This small slider carries the movement of an indicator pin to an alarm switch, on a transformer relief valve. Distances run along the slider, from the pin's axis.

- Pin: at rest it shows a waist of 3.35 mm radius. As it rises, a cone widens to 6.35 mm over 12 mm of its length and stays there. The slider must then have moved 2.75 mm.
- Bush: mouth at 11.8 mm, bore 6 mm and 19 mm deep, then an end wall 2 mm thick with a 3.2 mm hole.
- Switch lever: waits at 39 mm and bottoms after 2.95 mm. It must never be driven that far.
- Return spring: 5.6 mm outside, 4.2 mm inside, 12 mm free, 3.6 N/mm. It pushes from the bush's end wall and should give about 8 N at rest.

Rain reaches the pin's side but must not pass the bush. The slider may not fall out towards the pin. -40 to 80 °C; one per valve, 3,000 a year.

Everything lies on one axis, so the plunger is turned from bar. Stainless steel 303 machines freely and does not rust on the wet side.

It is 35.4 mm long and rests 3.6 mm from the pin's axis, 0.25 mm clear of the waist. The full pin therefore pushes it 6.35 - 3.6 = 2.75 mm. The nose is a half ball, so it climbs the cone without digging in.

The body, 5.95 mm in diameter, slides in the 6 mm bore. A groove of 4.3 mm diameter holds a 4 x 1 mm O-ring, squeezed by 0.15 mm, which keeps rain out. It stays inside the bush over the whole stroke.

At 17.4 mm from the nose the body steps down to 3.9 mm. The spring bears on this step with 9.8 mm of room, giving (12 - 9.8) x 3.6 = 8 N. The 3.9 mm diameter ends in a second shoulder, which meets the bush's end wall after 2.9 mm, just before the lever bottoms.

A 3 mm stem goes on to the lever. A clip in its groove rests on the bush's rear face and keeps the plunger in.

The part in CadQuery (millimetres):

```python
"""Plunger, drawn along Z from the tip of its nose, which rests 3.6 mm (PLUNGER_Y) from the pin's axis."""

import math

import cadquery as cq

FOOT_D = 42
BUSH_NOSE = 4
BUSH_HEX = 4
BUSH_L = 21
BUSH_D = 10
BUSH_DEPTH = 19
RED_SEAL, RED_SQUEEZE = (20, 11.2, 1.5), 0.3
PLUNGER_Y, PLUNGER_D, PLUNGER_BODY, PLUNGER_L, STEM_D, STEM_GROOVE = 3.6, 5.95, 17.4, 35.4, 3, (2.3, 0.65)  # groove for DIN 6799 2.3
STOP_D, STROKE = 3.9, 2.9  # the pin pushes 2.75; a shoulder stops the plunger in its bush before the lever bottoms at 2.95
PLUNGER_GROOVE, PLUNGER_GROOVE_AT = (4.3, 1.4), 13  # O-ring 4 x 1
PLATE_Y = FOOT_D / 2
BUSH_Y = PLATE_Y - RED_SEAL[2] + RED_SQUEEZE - BUSH_HEX - BUSH_NOSE
STEM_CLIP = BUSH_Y + BUSH_L - PLUNGER_Y
STOP_AT = BUSH_Y + BUSH_DEPTH - STROKE - PLUNGER_Y


def ring(outside, inside, height):
    return cq.Workplane("XY").circle(outside / 2).circle(inside / 2).extrude(height)


r, stem = PLUNGER_D / 2, STEM_D / 2
s = math.sqrt(0.5)

plunger = (
    cq.Workplane("XZ")
    .moveTo(0, 0)
    .threePointArc((r * s, r - r * s), (r, r))
    .lineTo(r, PLUNGER_BODY)
    .lineTo(STOP_D / 2, PLUNGER_BODY)
    .lineTo(STOP_D / 2, STOP_AT)
    .lineTo(stem, STOP_AT)
    .lineTo(stem, PLUNGER_L - stem)
    .threePointArc((stem * s, PLUNGER_L - stem + stem * s), (0, PLUNGER_L))
    .close()
    .revolve(360, (0, 0, 0), (0, 1, 0))
    .cut(ring(PLUNGER_D, *STEM_GROOVE).translate((0, 0, STEM_CLIP)))
    .cut(ring(BUSH_D, *PLUNGER_GROOVE).translate((0, 0, PLUNGER_GROOVE_AT)))
)

result = plunger
```
